Six M8 screws hold a polyethylene sprocket, 25 mm thick, against a steel hub flange. Each passes through one of these sleeves, which sits in a 16.0 mm hole in the plastic and must not fall out while the sprocket is handled. The screw's washer is 24 mm wide. A screw clamps with about 15 kN, and at full torque each position passes 1 kN sideways, in both directions. Mud and water get in. The product uses twelve, so 600 a year.

Plastic creeps under a screw's clamping force and the joint works loose. The sleeve is as long as the sprocket is thick, 25 mm, so the 15 kN runs through steel from washer to flange. Friction there holds 15 × 0.15 = 2.2 kN, over twice the sideways load.

Its outside spreads that load on the plastic: 1,000 / (16 × 25) = 2.5 MPa, half of what a bare M8 screw would give. At 16.1 mm it is a light press in the hole, enough to stay put.

The bore is 9 mm for M8. At the chamfered end 115 mm² remain, pressed with 130 MPa, which plain S235 bears. It is turned, with a 0.5 mm chamfer at the end that enters first, and zinc plated.

The part in build123d (millimetres):

```python
"""Sprocket sleeve."""

from build123d import *

CLEAR = {3: 3.4, 4: 4.5, 5: 5.5, 6: 6.6, 8: 9, 10: 11, 12: 13.5}  # thread: clearance hole
SPROCKET_T = 25
BOLT_SLEEVE_D, BOLT_SLEEVE_PRESS = 16, 0.1  # the screws clamp steel sleeves to the hub, and these drive the plastic


def half_section(points):
    """The half section of a turned piece, from (radius, z) corners."""
    with BuildSketch(Plane.XZ) as section:
        with BuildLine():
            Polyline(*points, close=True)
        make_face()
    return section.sketch


BOLT_SLEEVE_R = (BOLT_SLEEVE_D + BOLT_SLEEVE_PRESS) / 2
BOLT_SLEEVE_OUTSIDE = [(BOLT_SLEEVE_R, 0), (BOLT_SLEEVE_R, SPROCKET_T - 0.5), (BOLT_SLEEVE_R - 0.5, SPROCKET_T)]

with BuildPart() as piece:
    revolve(half_section([(CLEAR[8] / 2, 0), *BOLT_SLEEVE_OUTSIDE, (CLEAR[8] / 2, SPROCKET_T)]), Axis.Z)

result = piece.part
```
